This is the base of a small racing quadcopter; motors, boards, battery and cover all fix to it. 6,000 a year.

Positions are in mm from the middle of the four motors, nose toward -y.
- Motors at (±39, ±27.1): four M2 screws on a 9 mm circle, shaft end 4 mm across standing 1.5 mm below the motor's base. 50.8 mm propellers turn above.
- Boards: M2 holes on a 20 mm square centred at (0, 3.5).
- Cover: M2 x 7 screws from below at (±8.5, 24.5) and (±8.5, -30.5), reaching at least 3.6 mm above the top face.
- Battery underneath, held by a strap 12 x 1.2 mm.
- Thrust 1.5 N a motor; 50 N at a motor in a crash is wanted.
- Mass up to 11 g; width up to 110 mm.
- Outdoors, damp.
- The shop can't cut carbon or glass laminate.

The screws limit the thickness to 7 - 3.6 = 3.4 mm, so I take 3 mm sheet. In aluminium that would weigh about 17 g. Phenolic laminate comes to about 9 g and routes cleanly.

The arms are 5.6 mm wide to keep the propellers' wash free. At the end of the narrow part, 27.6 mm from a front motor, thrust gives 5 MPa. At about 120 MPa the arm breaks near 35 N, so the wanted 50 N is missed. An arm about 8 mm wide would reach it, at the cost of more blocked air.

Each motor seat has a blind recess, 4.5 mm across and 2 mm deep, for the shaft end. The strap slots are 14 x 1.8 mm. Eight windows lighten the deck and leave a spine down the middle. Inside corners are 0.9 mm in radius or more, so a 1.5 mm cutter does them all. Outline and slots are chamfered 0.3 mm on both faces, which spares the strap.

The part in CadQuery (millimetres):

```python
"""Plate."""

from math import cos, radians, sin, tan
import cadquery as cq

SIDES = (1, -1)
HOLE_D = 2.2  # M2 clearance to ISO 273, fine
FIX_X, POST_Y, NUT_Y = 8.5, 24.5, -30.5  # the cover's four screws: x to each side, y of the rear pair and of the front pair
PLATE_T, PLATE_CHAMFER = 3, 0.3  # outline and strap slots are chamfered on both faces
MOTOR_X, MOTOR_Y = 39, 27.1  # 95 mm diagonal
FRONT_SWEEP, REAR_SWEEP = -29, 24  # the arms' angles to the cross axis
ARM_W = 5.6
MOTOR_PCD = 9  # seat of an 1103 to 1106 motor: 4 x M2 on a 9 mm circle
RECESS_D, RECESS_DEPTH = 4.5, 2  # clears the motor's shaft and clip
PAD_EDGE = [(-7, ARM_W / 2, 4), (-3.8, 6.4, 2.6), (0, 5, 4), (4.3, 6.6, 2.6), (6.8, 2.5, 6)]  # from the motor: along the arm, across it, radius
PAD_TIP, PAD_TIP_R = 10.9, 0.7
DECK_X, DECK_R = 14.2, 4  # half width between the arms
NECK_X, NECK_R = 9.8, 1.8  # half width ahead of the arms and behind them
LOBE_X, LOBE_R = 11, 2  # lobes round the cover's screws
REAR_LOBE = [(NECK_X, 21.6, 1.5), (LOBE_X, 22.9, LOBE_R), (LOBE_X, 26.8, LOBE_R), (7, 26.8, LOBE_R), (5.6, 25.8, LOBE_R)]
FRONT_LOBE = [(LOBE_X, -33.4, LOBE_R), (LOBE_X, -29.6, LOBE_R), (NECK_X, -28, LOBE_R)]
STACK, STACK_Y = 20, 3.5  # board stack: 20 x 20 mm, M2
STRAP_X, STRAP_Y, STRAP_W, STRAP_L = 11.4, 3.3, 1.8, 14
WINDOW_MIRROR_Y = -4.1  # the front windows mirror the rear ones about this line
BIG_WINDOW = [(1.5, 11.2, 1), (5.3, 12.9, 1.5), (6.7, 20.4, 1), (1.5, 20.7, 1)]
SMALL_WINDOW = [(1, 0.5, 0.9), (2.7, 0.5, 0.9), (4, 3.2, 3), (4.6, 9, 0.9), (1.4, 7.2, 1.5)]
FIX_POINTS = [(side * FIX_X, y) for y in (POST_Y, NUT_Y) for side in SIDES]
STACK_POINTS = [(side * STACK / 2, STACK_Y + end * STACK / 2) for end in SIDES for side in SIDES]
MOTORS = [(side * MOTOR_X, y, sweep if side > 0 else 180 - sweep) for y, sweep in ((-MOTOR_Y, FRONT_SWEEP), (MOTOR_Y, REAR_SWEEP)) for side in SIDES]
MOTOR_HOLES = [(x + MOTOR_PCD / 2 * cos(radians(way + a)), y + MOTOR_PCD / 2 * sin(radians(way + a))) for x, y, way in MOTORS for a in (45, 135, 225, 315)]


def rounded(corners):
    """A closed outline from corners (u, v, radius)."""
    points = [cq.Vector(u, v) for u, v, _ in corners]
    outline = cq.Workplane("XY")
    for i, (_, _, r) in enumerate(corners):
        corner = points[i]
        back = (points[i - 1] - corner).normalized()
        ahead = (points[(i + 1) % len(points)] - corner).normalized()
        half_angle = back.getAngle(ahead) / 2
        start = corner + back * (r / tan(half_angle))
        middle = corner + (back + ahead).normalized() * (r / sin(half_angle) - r)
        end = corner + ahead * (r / tan(half_angle))
        outline = outline.lineTo(start.x, start.y) if i else outline.moveTo(start.x, start.y)
        outline = outline.threePointArc((middle.x, middle.y), (end.x, end.y))
    return outline.close()


def arm_corners(motor_y, sweep, first, last):
    """Corners round one arm and its pad, from the root (x, radius) of its front edge to that of its rear edge."""
    c, s = cos(radians(sweep)), sin(radians(sweep))

    def root(x, radius, across):
        return (x - MOTOR_X + across * s) / c, across, radius

    corners = [root(*first, -ARM_W / 2), *[(u, -v, r) for u, v, r in PAD_EDGE], (PAD_TIP, 0, PAD_TIP_R), *reversed(PAD_EDGE), root(*last, ARM_W / 2)]
    return [(MOTOR_X + u * c - v * s, motor_y + u * s + v * c, r) for u, v, r in corners]


def plate_outline():
    front_arm = arm_corners(-MOTOR_Y, FRONT_SWEEP, (NECK_X, NECK_R), (DECK_X, DECK_R))
    rear_arm = arm_corners(MOTOR_Y, REAR_SWEEP, (DECK_X, DECK_R), (NECK_X, NECK_R))
    half = FRONT_LOBE + front_arm + rear_arm + REAR_LOBE
    return rounded(half + [(-x, y, r) for x, y, r in reversed(half)])


def four_windows(window):
    """A window's corners on both sides of the spine, rear and front."""
    return [[(side * x, WINDOW_MIRROR_Y + end * (y - WINDOW_MIRROR_Y), r) for x, y, r in window] for end in SIDES for side in SIDES]


plate = (
    plate_outline()
    .extrude(PLATE_T)
    .cut(
        cq.Workplane("XY")
        .pushPoints([(side * STRAP_X, STRAP_Y) for side in SIDES])
        .slot2D(STRAP_L, STRAP_W, 90)
        .extrude(PLATE_T)
    )
    .faces("<Z or >Z")
    .edges()
    .chamfer(PLATE_CHAMFER)
)
for corners in four_windows(BIG_WINDOW) + four_windows(SMALL_WINDOW):
    plate = plate.cut(rounded(corners).extrude(PLATE_T))

result = (
    plate.faces(">Z")
    .workplane(origin=(0, 0, PLATE_T))
    .pushPoints(MOTOR_HOLES + STACK_POINTS + FIX_POINTS)
    .hole(HOLE_D)
    .pushPoints([(x, y) for x, y, _ in MOTORS])
    .hole(RECESS_D, RECESS_DEPTH)
)
```
